Two toothed pulleys drive the wrist of a robot arm, and each has a fixed flange on one side only. This piece closes the open side, so the belt can't walk off, and also holds the pulley on its shaft. The pulley's end is Ø56.15 with a Ø16 bore; the shaft stops 2 mm inside it and has an M6 thread. The belt is 15 mm wide, and its back runs 2 mm above the pulley's rim. Speeds reach 3,700 rpm under a closed cover. With two in each arm and 300 arms a year, 600 are needed.

A plain disc does both jobs. At Ø62 it stands 0.9 mm above the back of the belt, so the belt meets a full wall and can't climb over it. The centre hole is 6.6 mm for the M6 screw.

The shaft ends short of the pulley, so the disc bears on the pulley's end and the screw clamps the pulley against its shoulder. It has to bridge the Ø16 bore to do that, which is why I make it 3 mm thick and of steel.

S235 sheet is enough, since the belt only brushes it. Laser cutting needs no tool for 600 pieces. Tumbling then matters more than usual, because a burr on the rim would cut the belt's edge. Zinc plating keeps rust off.

CAD program (build123d, mm):

```python
"""Pulley flange."""

from typing import NamedTuple
from build123d import *

CLEAR = {3: 3.4, 4: 4.5, 5: 5.5, 6: 6.6, 8: 9, 10: 11, 12: 13.5, 16: 17.5}
CENTRE = ((0, 0),)


class Screws(NamedTuple):
    d: int
    length: int
    at: tuple


END_SCREW = Screws(6, 16, CENTRE)
WASHER_T = 3
PULLEY_RIM = 62
d = PULLEY_RIM
hole = CLEAR[END_SCREW.d]
thickness = WASHER_T

with BuildPart() as part:
    with BuildSketch():
        Circle(d / 2)
        Circle(hole / 2, mode=Mode.SUBTRACT)
    extrude(amount=thickness)

result = part.part
```
